One towed module in each train is tail-heavy and needs a leg to stand on before it is unhitched; 30 a year. The leg slides upright in a square steel sleeve with a 34 mm opening, 160 mm long, whose lower end is 210 mm above the floor at travel height and about 100 mm when the module is set down, still hitched. From that end, a spring pin of 8 mm enters from one side 35 mm up, to within 7.5 mm of the sleeve's axis. An M5 stop screw enters at a right angle to it, a quarter turn anticlockwise seen from above, 57 mm up, to within 13 mm. The leg carries 1 kN. Raised, it may hang out 20 mm, and its top must stay under the deck, 277 mm above the sleeve's lower end. It must lock with its foot on the floor at travel height, and also when the module is set down, to within about 10 mm.

The load is small, 20 MPa of shear in the pin, so the leg's job is mainly to slide, lock and not fall out. It is a round S355 bar, turned to 33 mm to run freely in the sleeve, and blackened.

Raised, it hangs out 10 mm. A drop of 200 mm brings it to the floor at travel height. A drop of 100 mm puts its foot 110 mm below the sleeve, so it meets the floor about 10 mm before the module is fully down. Three blind holes, 8.5 mm wide and 11 mm deep, lock these positions with 9 mm of pin engaged.

A groove 6 mm wide and 4 mm deep runs 205 mm along the side for the stop screw. Its ends limit the travel to exactly 200 mm, and it keeps the leg from turning, so the holes always face the pin. At 282 mm long, the leg keeps 72 mm in the sleeve when fully down, and ends 5 mm under the deck when raised.

The model, in FreeCAD:

```python
"""Tail prop, upright. z = 0 is its foot, PROP_OUT below the sleeve's lower end when raised; the pin enters from +x, the stop screw from +y."""

import math
import FreeCAD as App
import Part
from FreeCAD import Vector

PLUNGER_HOLE = 8.5
LEG_D = 33
LEG_PIN_Z, LEG_SCREW_Z, LEG_GROOVE = 35, 57, (6, 4)
PROP_OUT = 10
PROP_DROPS = (0, 100, 200)
OVER = 1  # how far the cutters stand out of the leg


def tan(degrees):
    return math.tan(math.radians(degrees))


def blind(x, d, z, depth):
    """A hole drilled from x towards the axis, so deep and ending in the drill's point."""
    end = Vector(x - depth, 0, z)
    hole = Part.makeCylinder(d / 2, depth + OVER, end, Vector(1, 0, 0))
    point = Part.makeCone(d / 2, 0, d / 2 / tan(59), end, Vector(-1, 0, 0))
    return hole.fuse(point)


def slot(length, width, depth, y, z):
    """An upright slot centred on z, so long overall, cut from y towards the axis."""
    w = width / 2
    low, high = z - length / 2 + w, z + length / 2 - w
    y += OVER
    outline = Part.Wire([
        Part.LineSegment(Vector(w, y, low), Vector(w, y, high)).toShape(),
        Part.Arc(Vector(w, y, high), Vector(0, y, high + w), Vector(-w, y, high)).toShape(),
        Part.LineSegment(Vector(-w, y, high), Vector(-w, y, low)).toShape(),
        Part.Arc(Vector(-w, y, low), Vector(0, y, low - w), Vector(w, y, low)).toShape(),
    ])
    return Part.Face(outline).extrude(Vector(0, -depth - OVER, 0))


out = PROP_OUT
drops = PROP_DROPS

r, (width, depth), travel = LEG_D / 2, LEG_GROOVE, drops[-1]
top = out + LEG_SCREW_Z + travel + 15

part = Part.makeCylinder(r, top)
part = part.makeChamfer(1, [e for e in part.Edges if isinstance(e.Curve, Part.Circle)])
for drop in drops:
    part = part.cut(blind(r, PLUNGER_HOLE, out + LEG_PIN_Z + drop, depth=11))
part = part.cut(slot(travel + 5, width, depth, r, out + LEG_SCREW_Z + travel / 2))

result = part
Part.show(result)
```
